Each leg of a robot's floor track ends in a flat seat, on which the girder's shoe is bolted. This part is that seat.

Measured from the column's centre, x outward across the track and y along it:
- Below: a 160 × 160 box column with 6 mm walls, welded on.
- Above: the shoe, 20 mm thick and 260 wide along y, with holes for M20 bolts at x = −58 and 104, y = ±55. Bolts are put in from above.
- At both ends in y, lugs for adjusting screws are welded to the edge, at x = 110. They must stand clear of the shoe so that it can be shifted.
- If the carriage hits the track's end, the girder pushes down or pulls up with as much as 58 kN, at about x = −70.
- 4,800 a year.

Two of the four bolts come down inside the hollow column, where no spanner could ever hold a nut. So the plate itself has to carry the threads. It is 20 mm S235, laser-cut, tapped M20 right through, and painted after welding. The thread is then as long as the bolt is thick.

A lift of 58 kN at x = −70 falls wholly on the inner pair of bolts: 58 × 174 / 162 = 62 kN, or 31 kN each. That is about 35 MPa of shear in the threads.

The plate is 290 mm square. That is 15 mm more than the shoe at each end, which gives the lugs their distance, and it leaves 31 mm of metal outside the outer threads. The inner threads stay 6 mm clear of the column's wall, so the welder's seam doesn't reach them.

The model, in CadQuery:

```python
"""Cap plate."""

import cadquery as cq


def grid(xs, ys):
    return [(x, y) for x in xs for y in ys]


PLATE = 20
CAP_SIDE = 290
CORNER_RADIUS = 5
BOLT_SIZE = 20
BOLT_POINTS = grid((-58, 104), (-55, 55))

plate = cq.Workplane("XY").rect(CAP_SIDE, CAP_SIDE).extrude(PLATE).edges("|Z").fillet(CORNER_RADIUS)
holes = cq.Workplane("XY").pushPoints(BOLT_POINTS).circle(BOLT_SIZE / 2).extrude(PLATE)

result = plate.cut(holes)
```
